Needed: 138,000 a year, all alike, for the tracks of a small indoor robot.

- Links hinge to one another at 10 mm pitch. Datum: the track's centreline and the line of the pins.
- Pin: 1.5 mm diameter, 40.4 mm long under its head. The 3 mm under the head are 1.65 mm thick before knurling, about 1.75 mm over the crests after it, and must grip one link; the next link turns on the rest.
- The sprocket has two toothed discs, each 2 mm thick, with inner faces 17 mm apart. Teeth are 3.5 mm wide at the root and 2.5 mm at the tip. Links bend 16.4° to each other there. Elsewhere they must fold up to 40° towards the wheels and 14° away from them.
- Other wheels are pairs of plain discs with the same spacing. The smallest are 30 mm across, and the posts between their discs reach 11.4 mm from the axle. They must not wander off the track.
- The hull's side is 24 mm from the centreline. Staked tabs stand 0.6 mm proud of it where the track passes.
- Pull: 10 N. Wheel load: 24 N.
- It needs grip on vinyl and thin carpet.

At 138,000 a year, with hinges, guides and tread in one piece, this is a moulding. PA6 is tough and runs on steel pins without oil. The mould parts on the pin plane, and a slide from each side cores the bores.

Three knuckles at one end interleave with four at the other, with 0.2 mm between faces. The gripping bore is 1.55 mm, 0.1 mm under the pin's neck before knurling and 0.2 mm under its crests. That stretches the bore by 6 to 13%. Dry PA6 yields at about 4% and moist PA6 at about 20%, so the links are moistened before the pins are pressed in. The turning bore is 1.7 mm and sits 0.1 mm towards the link's middle, so that a pulled track keeps its 10 mm pitch.

Knuckles of 1.9 mm radius leave walls of about 1.1 mm. The thinnest wall, 0.7 mm, lies between each window and the pocket for the neighbouring link's knuckle, and forward drive presses the teeth on it. If one link takes all 10 N, each of its two walls bears 5 N over a 3.6 mm span: 5 × 3.6 / 8 = 2.25 N mm on 1.9 × 0.7² / 6 = 0.155 mm³, or about 14.5 MPa. A wheel's 24 N, shared by two discs, presses the same walls with 12 / (0.7 × 2) = 9 MPa. Moist PA6 yields at about 40 MPa, so moulding sets the wall, not strength.

Two windows, 4.4 × 3.6 mm, admit the teeth. Two tapered horns, 3 mm high, run between the discs and keep the wheels on. They clear the posts of the smallest wheels by 0.4 mm. A 3.3 mm cleat bites into carpet; on vinyl the grip is plain friction and has to be tested. The link is 43 mm wide, 2.5 mm clear of the hull and 1.9 mm clear of its staked tabs.

The model, in FreeCAD:

```python
"""Track link."""

import math

import FreeCAD as App
import Part
from FreeCAD import Vector

PITCH = 10
TRACK_W = 43
KNUCKLE_R, KNUCKLE_PLAY, SIDE_PLAY = 1.9, 0.2, 0.2
A_BANDS = ((-17, -13.5), (-5.8, 5.8), (13.5, 17))
B_BANDS = ((-20.3, -17.2), (-13.3, -6), (6, 13.3), (17.2, 20.3))
CLEAT_H, CLEAT_TOP, CLEAT_FOOT = 3.3, 2.2, 3.9
SIPES, SIPE_W, SIPE_DEPTH, DIMPLE_D = ((3.9, 0), (10.5, 40)), 0.6, 0.3, 1  # grooves across the cleat's top: y, slant
RIB_Y, RIB_W, RIB_H = (2.7, 7.2, 12.5, 16.6), 0.8, 0.6
WINDOW_Y, WINDOW_L, WINDOW_W = 9.7, 4.4, 3.6
PAD_UNDER, PAD_OVER, PAD_RIM = 1.3, 0.5, 0.8
HORN_Y, HORN_H, HORN_FOOT, HORN_TIP = 7, 3, (4.2, 1.8), (2.6, 1.2)
PIN_D = 1.5
A_BORE, B_BORE = 1.7, 1.55
A_SHIFT = (A_BORE - PIN_D) / 2  # bore A lies this far toward B, so that a taut track keeps the sprocket's pitch
POCKET_R = KNUCKLE_R + KNUCKLE_PLAY
CLEAT_HALF = A_BANDS[-1][1]


def across(points, start, stop, arc_through=None):
    """A prism from y = start to stop over a closed outline of (x, z) points.

    With arc_through, an arc through that point closes the outline.
    """
    corners = [Vector(x, start, z) for x, z in points]
    if arc_through is None:
        outline = Part.makePolygon(corners + corners[:1])
    else:
        x, z = arc_through
        arc = Part.Arc(corners[-1], Vector(x, start, z), corners[0])
        outline = Part.Wire(Part.makePolygon(corners).Edges + [arc.toShape()])
    return Part.Face(outline).extrude(Vector(0, stop - start, 0))


def knuckle_pocket(start, stop):
    """The room under the cleat for the knuckle of the link before."""
    r = POCKET_R
    diagonal = r * math.sqrt(0.5)
    return across([(0, r), (-r, r), (-r, -r), (r, -r), (r, 0)], start, stop, (diagonal, diagonal))


def rectangle(size, center):
    """A horizontal rectangular wire."""
    x, y = size[0] / 2, size[1] / 2
    corners = [center + Vector(*p) for p in ((-x, -y, 0), (x, -y, 0), (x, y, 0), (-x, y, 0))]
    return Part.makePolygon(corners + corners[:1])


# hinge A, the cleat over it, and the shoe
diagonal = KNUCKLE_R * math.sqrt(0.5)
link = across(
    [
        (0, -KNUCKLE_R),
        (PITCH - POCKET_R, -KNUCKLE_R),
        (PITCH - POCKET_R, 0),
        (CLEAT_FOOT, 0),
        (CLEAT_TOP / 2, CLEAT_H),
        (-CLEAT_TOP / 2, CLEAT_H),
        (-KNUCKLE_R, 1),
        (-KNUCKLE_R, 0),
    ],
    -CLEAT_HALF,
    CLEAT_HALF,
    (-diagonal, -diagonal),
)

rib = [
    (CLEAT_FOOT, 0),
    (PITCH - POCKET_R, 0),
    (PITCH - POCKET_R, RIB_H),
    (CLEAT_FOOT + RIB_H / 2, RIB_H),
    (CLEAT_TOP / 2 + RIB_H + 0.2, CLEAT_H - 0.4),
    (CLEAT_TOP / 2, CLEAT_H),
]
link = link.multiFuse([across(rib, side * y - RIB_W / 2, side * y + RIB_W / 2) for y in RIB_Y for side in (-1, 1)])
link = link.removeSplitter()

# the tread's grooves and centre dimple
cuts = [Part.makeCylinder(DIMPLE_D / 2, SIPE_DEPTH, Vector(0, 0, CLEAT_H - SIPE_DEPTH))]
for y, slant in SIPES:
    for side in (-1, 1):
        sipe = Part.makeBox(2 * CLEAT_TOP, SIPE_W, SIPE_DEPTH, Vector(-CLEAT_TOP, -SIPE_W / 2, CLEAT_H - SIPE_DEPTH))
        sipe.rotate(Vector(0, 0, 0), Vector(0, 0, 1), side * slant)
        sipe.translate(Vector(0, side * y, 0))
        cuts.append(sipe)
for start, stop in B_BANDS[1:3]:
    cuts.append(knuckle_pocket(start - SIDE_PLAY, stop + SIDE_PLAY))
link = link.cut(cuts)

parts = []
pad_l, pad_w = PITCH - 2 * POCKET_R, TRACK_W / 2 - CLEAT_HALF
for side in (-1, 1):  # edge pads
    corner = Vector(PITCH / 2 - pad_l / 2, side * (CLEAT_HALF + pad_w / 2) - pad_w / 2, 0)
    pad = Part.makeBox(pad_l, pad_w, PAD_UNDER + PAD_OVER, corner - Vector(0, 0, PAD_UNDER))
    recess = Part.makeBox(pad_l - 2 * PAD_RIM, pad_w - 2 * PAD_RIM, PAD_OVER, corner + Vector(PAD_RIM, PAD_RIM, 0))
    parts.append(pad.cut(recess))

for start, stop in B_BANDS:  # hinge B
    under = KNUCKLE_R if abs(start + stop) < 2 * CLEAT_HALF else PAD_UNDER
    parts.append(across(
        [
            (PITCH - KNUCKLE_R, 0),
            (PITCH - POCKET_R, 0),
            (PITCH - POCKET_R, -under),
            (PITCH - math.sqrt(KNUCKLE_R**2 - under**2), -under),
        ],
        start,
        stop,
        (PITCH + KNUCKLE_R, 0),
    ))

for side in (-1, 1):  # guide horns, which run between the discs
    foot = rectangle(HORN_FOOT, Vector(PITCH / 2, side * HORN_Y, -KNUCKLE_R))
    tip = rectangle(HORN_TIP, Vector(PITCH / 2, side * HORN_Y, -KNUCKLE_R - HORN_H))
    parts.append(Part.makeLoft([foot, tip], True))
link = link.multiFuse(parts).removeSplitter()

cuts = []
for y in (-WINDOW_Y, WINDOW_Y):
    corner = Vector(PITCH / 2 - WINDOW_L / 2, y - WINDOW_W / 2, -CLEAT_H)
    cuts.append(Part.makeBox(WINDOW_L, WINDOW_W, 2 * CLEAT_H, corner))
for x, bore in ((A_SHIFT, A_BORE), (PITCH, B_BORE)):
    cuts.append(Part.makeCylinder(bore / 2, TRACK_W, Vector(x, -TRACK_W / 2, 0), Vector(0, 1, 0)))

result = link.cut(cuts).removeSplitter()
Part.show(result)
```
